On the feed table of a paper folder, this guide keeps one edge of a stack up to 50 mm high in line, and the user slides it across the table and locks it by hand, without tools. A 4 mm thick plastic rack under the table moves with it through a slot; taking the line of that slot and the paper's edge as datum, the rack has two 3.2 mm holes on the line, 8 and 22 mm inside the edge, while the side frame stands 20 mm outside the edge at the widest setting, room ends 70 mm ahead of the line, and from 66 mm behind it a fixed shelf can stand 6 mm above the tilting table. Paper rubs along it all day, and 1,500 are made a year.

Rubbing paper would wear paint through, so the guide is bare 2 mm stainless steel 304, laser cut, folded on the press brake and deburred.

The wall is 60 mm high, clear of a 50 mm stack. At the bottom a foot reaches 30 mm in under the paper and has two holes for M3 clinch studs, 8 and 22 mm from the edge, to carry the rack. The stack itself rests on the foot.

At the top a lip turns 15 mm outward, which still clears the frame at the widest setting. Its 5.4 mm hole takes a clinch nut for a long hand screw. The hole starts only 1.3 mm from the bend, and folding would pull it oval, so the laser cuts a 3 mm pilot there, which is drilled out to 5.4 mm after folding. The screw's tip presses on the table 8 mm outside the paper, lifts the guide and so clamps the rack against the table's underside.

The wall runs from 48 mm ahead of the slot's line to 84 mm behind it at the top, but only 56 mm behind at the foot. Its rear edge slopes up between the two, so it guides paper over the fixed shelf and never strikes it.

The part in FreeCAD (millimetres):

```python
"""Near guide, drawn as it stands on the table: x points ahead, with the slot's line at x = 42; y points in under the paper from its edge, z up from the table."""

import FreeCAD as App
import Part
from FreeCAD import Vector

GUIDE_T = 2
GUIDE_REAR, GUIDE_HEEL, GUIDE_FRONT, GUIDE_H, GUIDE_LIP, GUIDE_FOOT = -42, -14, 90, 60, 15, 30
LOCK_X, LOCK_Y = 32, -8  # each lock screw's tip bears on the table, beside the slot
SLOT_X = 42
GUIDE_STUDS = (8, 22)

low, high = 2 * GUIDE_T, GUIDE_H - 2 * GUIDE_T


def line(*points):
    """Straight edges through (y, z) points at the guide's rear end."""
    return Part.makePolygon([Vector(GUIDE_REAR, y, z) for y, z in points]).Edges


def bend(start, centre, end):
    """Quarter arc between (y, z) points at the guide's rear end."""
    a, c, b = [Vector(GUIDE_REAR, y, z) for y, z in (start, centre, end)]
    out = (a - c) + (b - c)
    out.normalize()
    return [Part.Arc(a, c + out * (a - c).Length, b).toShape()]


# Bent section: foot, wall and lip
foot_centre = (GUIDE_T, low)
lip_centre = (-2 * GUIDE_T, high)
section = (
    line((GUIDE_FOOT, 0), (GUIDE_T, 0))
    + bend((GUIDE_T, 0), foot_centre, (-GUIDE_T, low))
    + line((-GUIDE_T, low), (-GUIDE_T, high))
    + bend((-GUIDE_T, high), lip_centre, (-2 * GUIDE_T, GUIDE_H - GUIDE_T))
    + line(
        (-2 * GUIDE_T, GUIDE_H - GUIDE_T),
        (-GUIDE_LIP, GUIDE_H - GUIDE_T),
        (-GUIDE_LIP, GUIDE_H),
        (-2 * GUIDE_T, GUIDE_H),
    )
    + bend((-2 * GUIDE_T, GUIDE_H), lip_centre, (0, high))
    + line((0, high), (0, low))
    + bend((0, low), foot_centre, (GUIDE_T, GUIDE_T))
    + line((GUIDE_T, GUIDE_T), (GUIDE_FOOT, GUIDE_T), (GUIDE_FOOT, 0))
)
guide = Part.Face(Part.Wire(section)).extrude(Vector(GUIDE_FRONT - GUIDE_REAR, 0, 0))

# Sloping rear edge, down to the heel of the foot
reach = GUIDE_FOOT + 10
outline = Part.makePolygon([
    Vector(x, -reach, z)
    for x, z in [
        (GUIDE_REAR, high),
        (GUIDE_HEEL, low),
        (GUIDE_HEEL, -1),
        (GUIDE_REAR - 1, -1),
        (GUIDE_REAR - 1, high),
        (GUIDE_REAR, high),
    ]
])
rear = Part.Face(outline).extrude(Vector(0, 2 * reach, 0))
guide = guide.cut(rear)

# Stud holes in the foot, lock screw hole in the lip
for y in GUIDE_STUDS:
    guide = guide.cut(Part.makeCylinder(3 / 2, 10, Vector(SLOT_X, y, -5)))
lock = Part.makeCylinder(5.4 / 2, 10, Vector(LOCK_X, LOCK_Y, GUIDE_H - 5))

result = guide.cut(lock)
Part.show(result)
```
